Hoses and rubble must be kept out of the sprocket and front wheels of a tracked robot, 60 times a year. The cover stands on 5 mm spacers on a frame plate whose M6 threads lie at (94, −6), (190, −100) and (472, −66), rearward and up from the sprocket axis. Pin heads stand 4.4 mm out of that plate, and two hexagon heads at (277, 82) and (382, −8), 21 mm over their corners, stand out 7.5 mm. The track's edge reaches 7.5 mm beyond the plate as well, and its inner face runs round the sprocket at 80 mm radius. The two front wheels, of 65 mm radius, have their axles at (97, −141) and (287, −141); the track runs under them, and rises 16 mm when they swing up. The site is wet, and the cover will be scraped.

This piece takes knocks and scrapes and nothing else, so it is 3 mm S235 sheet, laser-cut and powder coated. It stays flat, with no folds.

Because the track's edge stands further out than the spacers, the cover has to fit inside the track loop. Its round nose has a radius of 71 mm about a point 5 mm from the sprocket axis, so it stays 4 mm inside the track. At 5 mm off the frame it clears the pin heads by 0.6 mm.

The hexagon heads are too tall to cover, so the outline passes below the front one and steps round the other with about 2 mm to spare. Three 6.6 mm holes take the screws. A slot 7 mm wide runs across the front half.

The bottom edge runs 180 mm below the sprocket axis, with its front corner at (67, −180). An edge barely below the axles of the front wheels would miss the lower half of both and leave about 60 mm open above the track, enough for a hose. The 26 mm left open here lets the wheels lift the track by their 16 mm and keeps a filled hose out, though not small rubble. Whether a stone between the wheels lifts the track further, onto the edge, has to be tried on the robot.

CAD program (OpenSCAD, mm):

```openscad
// Track guard, in the side view: x runs rearward and y up, and the sprocket's axis lies at (-412, 234).

$fn = 192;

CLEAR_6 = 6.6;  // M6, ISO 273 medium
GUARD_T = 3;
// The bottom edge stays 26 above the track's inner face, which rises 16 with the wheels.
GUARD = [[-120, 285], [-52, 255], [-35, 198], [113, 179], [173, 125], [147, 54], [-345, 54], [-460, 180], [-440, 230], [-415, 300], [-299, 300]];
GUARD_NOSE = [[-415, 230], 70];
GUARD_SLOT = [[-180, 205], [-326, 192]];
GUARD_SCREWS = [[-318, 228], [-222, 134], [60, 168]];

eps = 0.01;

// A polygon with rounded corners.
module outline(corners, radius) {
    offset(r = radius) offset(delta = -radius)      // outer corners
        offset(r = -radius) offset(delta = radius)  // inner corners
            polygon(corners);
}

// Round holes through the guard.
module holes(points, d) {
    for (p = points)
        translate([p[0], p[1], -eps])
            cylinder(d = d, h = GUARD_T + 2 * eps);
}

module guard() {
    difference() {
        linear_extrude(GUARD_T)
            union() {
                outline(GUARD, 4);
                translate(GUARD_NOSE[0])
                    circle(GUARD_NOSE[1] + 1);
            }
        hull()
            holes(GUARD_SLOT, 7);
        holes(GUARD_SCREWS, CLEAR_6);
    }
}

guard();
```
